The smaller hollow links of a bracelet need a back that is kind to the skin and lets wash water out. Each link is an oval pebble, 7.1 mm wide, between hinge pins 8.2 mm apart; its rim is 0.45 mm wide along the sides and lies 1.0 mm below the pins' axes. The neighbours' backs swing toward it by up to 32°, which keeps this part at least 0.37 mm inside each pin along the row, at 1.3 mm below the axes. It should weigh next to nothing and sit on the wrist without sharp points. Sales call for 4,800 a year.

This back has to be open for water yet broad enough for comfort, in a space about 7.5 mm long. I make it a web of 0.3 mm phosphor bronze sheet, free of nickel, cut by laser and soldered to the rim.

The closed frame is 0.45 mm wide, to match the rim, and stops 0.37 mm inside each pin so that the neighbours can curl.

Eight spokes run from a hub through one loop to the frame. They are 0.3 mm wide, equal to the sheet's thickness; I go no finer, for the sake of clean cutting. The spokes would crowd together at the centre and leave slivers between them, so they end in a solid hub, 1.2 mm across, with a 0.5 mm hole. Corners in the cells are rounded to 0.1 mm.

CAD program (CadQuery, mm):

```python
"""Small grille. x runs along the row from midway between the pins; z = 0 is the worn side, 1.3 mm below the pins' axes, and z rises toward the rim."""

from math import radians, sin, tan

import cadquery as cq

SMALL = [(1.5, 4.3, 3.4), (-3.3, 2.5, 5), (-5.6, 0.2, 2), (-3.3, -2.7, 2.8), (3.1, -3.5, 2.5), (5.4, 0.4, 3)]
LARGE_L, SMALL_L = 11.4, 8.2  # from pin to pin
DEPTH = 2.5
FACE = 1.2
SMALL_RIM = 0.45
MOST_BEND = 32
GRILLE_T = 0.3
SKIN = FACE - DEPTH  # the side of a grille that is worn
MITRE = -SKIN * tan(radians(MOST_BEND / 2))  # how far a frame stands back from the pin
SMALL_BAR = 0.3
CELL_R = 0.1
FRAME_R = 1.9
SMALL_LOOP = [(1.4, 2.6, 1.5), (-2.3, 1, 1.1), (-2.3, -1.4, 0.9), (2, -2.1, 1.1), (2.6, 0.6, 2)]
HUB_AT, HUB_D, HUB_HOLE = (0.4, 0), 1.2, 0.5
SMALL_SPOKES = [(*HUB_AT, angle) for angle in (26, 72, 120, 167, 203, 254, 301, 345)]


def rounded(corners):
    """An outline through rounded corners."""
    outline = cq.Workplane("XY")
    points = [cq.Vector(x, y, 0) for x, y, _ in corners]
    for i, (_, _, radius) in enumerate(corners):
        corner = points[i]
        back = (points[i - 1] - corner).normalized()
        ahead = (points[(i + 1) % len(points)] - corner).normalized()
        half = back.getAngle(ahead) / 2
        start = corner + back * (radius / tan(half))
        middle = corner + (back + ahead).normalized() * (radius / sin(half) - radius)
        end = corner + ahead * (radius / tan(half))
        outline = outline.lineTo(start.x, start.y) if i else outline.moveTo(start.x, start.y)
        outline = outline.threePointArc((middle.x, middle.y), (end.x, end.y))
    return outline.close()


def web(loop, spokes, bar):
    """The bars within a grille's frame."""
    bars = rounded(loop).extrude(GRILLE_T).cut(rounded(loop).offset2D(-bar).extrude(GRILLE_T))
    spoke = cq.Workplane("XY").box(LARGE_L, bar, GRILLE_T, centered=(False, True, False))
    for x, y, angle in spokes:
        bars = bars.union(spoke.rotate((0, 0, 0), (0, 0, 1), angle).translate((x, y, 0)))
    return bars


def grown(core, amount):
    """A plate that reaches past the core by an amount, with round corners."""
    return core.faces("<Z").wires().toPending().offset2D(amount).extrude(GRILLE_T, combine=False)


def grille(outline, length, rim, bars, middle):
    """A frame that runs all round, the cells that the bars leave in it, and an opening in the middle."""
    # cut off square at the hinges, and inset
    core = (
        outline.offset2D(-FRAME_R)
        .extrude(GRILLE_T)
        .intersect(
            cq.Workplane("XY").box(
                length - 2 * MITRE - 2 * FRAME_R, 2 * length, GRILLE_T, centered=(True, True, False)
            )
        )
    )
    cells = (
        grown(core, FRAME_R - rim)
        .cut(bars)
        .faces("<Z")
        .wires()
        .toPending()
        .offset2D(-CELL_R)
        .offset2D(CELL_R)
        .extrude(GRILLE_T, combine=False)
    )
    return grown(core, FRAME_R).cut(cells).cut(middle)


hub = cq.Workplane("XY", origin=(*HUB_AT, 0)).circle(HUB_D / 2).extrude(GRILLE_T)
bars = web(SMALL_LOOP, SMALL_SPOKES, SMALL_BAR).union(hub)
middle = cq.Workplane("XY", origin=(*HUB_AT, 0)).circle(HUB_HOLE / 2).extrude(GRILLE_T)

result = grille(rounded(SMALL), SMALL_L, SMALL_RIM, bars, middle)
```
